- One of a pair that holds a robot's elbow servo ahead of its upper-arm tube, one plate on each side.
- Datum: servo's side face z = 0, outward positive; elbow axis at x = y = 0; x along the tube, y forward; mm.
- Servo: M3 threads at (±13.5, -13.5) and (±13.5, -42). The case ends at y -47. Its horn, 26 across, turns at the origin.
- Tube: its side lies at z -8.5, from y -68 to -48. M3 threads at (±12, -53) and (±12, -63).
- The elbow fork's leg turns on the horn at z 3.5.
- An outer hood needs one M3 thread at (0, -58).
- Load: half of the servo's 11.8 N m.
- 400 a year; no shims at assembly.

Servo and tube differ in width by 8.5 mm a side. A flat plate with loose spacers would bridge that, but one milled piece sets the step exactly. The pad and the servo face are cut in the same set-up, so no shims are needed.

Over the servo the plate is 3 mm thick, which leaves 0.5 mm to the fork's leg, and its four screws are countersunk flush. It ends 8 mm behind the axis, with a 14 mm radius cut round the horn. The pad covers the tube's full 20 mm, and cap screws sink 3.3 mm into it.

The plate is 37 mm wide along the tube, for the servo's screw pattern. At the rear pair of countersinks, the weakest section, 5,900 / 426 = 14 MPa. Each tube screw carries 5,900 / (4 x 13) = 113 N.

Aluminium 6061 is strong enough at these loads, and light.

CAD program (OpenSCAD, mm):

```openscad
// Head plate. Lies on the servo's face at z = 0; its pad reaches down to the tube

$fn = 96;
eps = 0.01;

SIDES = [1, -1];
FOLLOWER_OFFSET = 58;
CLEAR_3 = 3.4;
HEAD_ROOM_3 = 6.2;
COUNTERSINK_3 = 6.8;
SHEET = 3;

LARGE_SERVO_LENGTH = 62;
LARGE_SERVO_NOSE = 15;
LARGE_SERVO_HIGH = 47;
LARGE_SERVO_HORN_D = 26;
LARGE_SERVO_ACROSS = 13.5;
LARGE_SERVO_ROWS = [11.5, -13.5, -42];

TUBE_W = 30;
TUBE_D = 20;
HEAD_PLATE_H = 37;
HEAD_PLATE_NOSE = -8;
HEAD_SCREWS = [for (i = SIDES, j = SIDES) [12 * i, 5 * j]];  // along and across the tube

HEAD_PAD = (LARGE_SERVO_HIGH - TUBE_W) / 2;
HEAD_PAD_Y = [-FOLLOWER_OFFSET - TUBE_D / 2, -(LARGE_SERVO_LENGTH - LARGE_SERVO_NOSE) - 1];
HEAD_NOTCH = LARGE_SERVO_HORN_D / 2 + 1;


module block(x, y, z, r = 0) {
    translate([x[0], y[0], z[0]])
        linear_extrude(z[1] - z[0])
            offset(r) offset(delta = -r)
                square([x[1] - x[0], y[1] - y[0]]);
}

function span(size, middle = 0) = [middle - size / 2, middle + size / 2];

// Holes down from points on the plate's top; counterbore is [diameter, depth].
module drill(points, d, depth, counterbore = [0, 0], countersink = 0) {
    sink = (countersink - d) / 2;
    for (p = points)
        translate([p[0], p[1], SHEET]) {
            translate([0, 0, -depth - eps])
                cylinder(d = d, h = depth + 2 * eps);
            if (counterbore[0] > 0)
                translate([0, 0, -counterbore[1]])
                    cylinder(d = counterbore[0], h = counterbore[1] + eps);
            if (countersink > 0)
                translate([0, 0, -sink])
                    cylinder(d1 = d, d2 = countersink + 2 * eps, h = sink + eps);
        }
}

function case_holes(rows) =
    [for (row = rows, side = SIDES) [side * LARGE_SERVO_ACROSS, LARGE_SERVO_ROWS[row]]];


difference() {
    block(span(HEAD_PLATE_H), [HEAD_PAD_Y[0], HEAD_PLATE_NOSE], [-HEAD_PAD, SHEET], 2);
    block(span(HEAD_PLATE_H + 2 * eps), [HEAD_PAD_Y[1], 0], [-HEAD_PAD - eps, 0]);
    drill([[0, 0]], 2 * HEAD_NOTCH, SHEET);
    drill(case_holes([1, 2]), CLEAR_3, SHEET, countersink = COUNTERSINK_3);
    drill([for (s = HEAD_SCREWS) [s[0], s[1] - FOLLOWER_OFFSET]], CLEAR_3, SHEET + HEAD_PAD, [HEAD_ROOM_3, 3.3]);
    drill([[0, -FOLLOWER_OFFSET]], 3, SHEET + HEAD_PAD);
}
```
